An operator guides a light robot arm by this handle for six hours a day. It sits at the arm's far end, where every gram is felt.

Sizes are from the front face of the piece that carries it, at the height of the roll axis:
- Tenon: 9 long, 10 wide, from 14 to 29 below the axis. It has a 2.3 pilot hole from below, 4.2 ahead of the face, for a 2.9 × 9.5 tapping screw.
- The palm's middle lies about 35 ahead and 55 below.
- Loads at the palm: 20 N in any direction and a 3 N m twist.
- It must suit adult hands, with nothing sharp in the palm.

Rooms are dry and no warmer than 30 °C. A hundred are needed a year.

Weight and feel decide this one. The handle is a hollow shell with a 1.4 mm wall, 24 mm thick and about 40 mm deep where the palm closes round it. Its long edges are rounded to 7 mm. Two more edges run across it: one at the front of the top, and one 59 mm ahead of the joint and 78.5 mm below the axis. The lower one is only 24 mm below the palm's middle and would press into the hand if it were left sharp. Both are rounded to 7 mm as well, so that the rounds run into one another at the corners. How it suits different hands is to be tried.

The twist enters at the tenon, so the first 12 mm from the joint are left without a hollow. The socket has 0.2 mm of play and 6.8 mm of plastic on each side. One screw from below, with its head in a recess, keeps the handle from pulling off, so it can be changed when worn.

It is printed in PLA standing on its top. The hollow ends in a point whose sides are steeper than 45 degrees, so it closes without ribs or bridges inside and the palm's faces come out smooth. The top is small for the handle's height, so the print needs a wide brim. The 7 mm rounds along the top and across its front start flat from the bed and leave only 10 mm of the width and 21 mm of the length standing on it, so they need support from outside, which is cleaned off afterwards.

The model, in CadQuery:

```python
"""Grip. The front face of the piece that carries it lies at x = 40.6, and the roll axis at y = z = 0."""

import cadquery as cq

M3_CLEAR = 3.2
M3_RECESS = 6.1
SLIDE_PLAY = 0.2
LEAD_IN = 0.5
GRIP_WALL = 1.4
FAR = 70                              # reach of a cut that runs out of its piece
CUP_X = (5.5, 40.6)
CUP_LOW = -36
TENON = (9, 5, -29, -14)              # length, half width, from z, to z
GRIP_HALF, GRIP_ROUND, GRIP_TOP = 12, 7, -6.3
GRIP_FRONT = [(66, GRIP_TOP), (75, -22.5), (87.5, -40.5), (96.5, -59), (99.5, -78.5)]
GRIP_HEEL = [(90, -88), (79.5, -95.5), (66, -93), (60.5, -78), (56.5, -59), (51, -43), (CUP_X[1], CUP_LOW)]
GRIP_SCREW_X = 44.8
GRIP_SCREW_SEAT = -31.8
GRIP_HOLLOW = [(52.5, 0), (52.5, -65), (77, -92.5), (104, -63), (104, 0)]      # bounds of the hollow, pointed so that it prints

root = CUP_X[1]


def tenon(play):
    length, half, low, high = TENON
    return (
        cq.Workplane("YZ", origin=(root, 0, (low + high) / 2))
        .rect(2 * (half + play), high - low + 2 * play)
        .extrude(length + LEAD_IN)
        .edges("|X").fillet(1)
        .faces(">X").edges().chamfer(LEAD_IN)
    )


def side_view(y):
    """The outline of the grip in (x, z), drawn at this y."""
    return (
        cq.Workplane("XZ", origin=(0, y, 0))
        .moveTo(*GRIP_HEEL[-1])
        .lineTo(root, GRIP_TOP)
        .lineTo(*GRIP_FRONT[0])
        .spline(GRIP_FRONT[1:], includeCurrent=True)
        .spline(GRIP_HEEL, tangents=[(-1, -1.1), (-1, 0.1)], includeCurrent=True)
        .close()
    )


# one plain hollow, with no ribs or bridges in it
half = GRIP_HALF - GRIP_WALL
core = side_view(half).offset2D(-GRIP_WALL, "arc").extrude(2 * half)
# the edge at the front of the top is rounded too, so that the wall keeps its thickness there
top_front = core.edges(cq.selectors.NearestToPointSelector((GRIP_FRONT[0][0], 0, GRIP_TOP)))
core = (
    core.faces("<Y or >Y").edges()
    .filter(lambda e: e.Center().x > root + 2 * GRIP_WALL)
    .add(top_front)
    .fillet(GRIP_ROUND - GRIP_WALL)
)
core = core.intersect(cq.Workplane("XZ").polyline(GRIP_HOLLOW).close().extrude(FAR, both=True))

screw = cq.Workplane("XY", origin=(GRIP_SCREW_X, 0, GRIP_SCREW_SEAT))
clearance = screw.circle(M3_CLEAR / 2).extrude(TENON[2] - GRIP_SCREW_SEAT)
recess = (
    cq.Workplane("XY", origin=(GRIP_SCREW_X, 0, -FAR))
    .circle(M3_RECESS / 2)
    .extrude(GRIP_SCREW_SEAT + FAR)
)

grip = (
    side_view(GRIP_HALF)
    .extrude(2 * GRIP_HALF)
    # all edges ahead of the joint, with the two that run across the handle
    .edges().filter(lambda e: e.Center().x > root + 1)
    .fillet(GRIP_ROUND)
    .cut(core)
    .cut(tenon(SLIDE_PLAY))
    .cut(clearance)
    .cut(recess)
)

result = grip
```
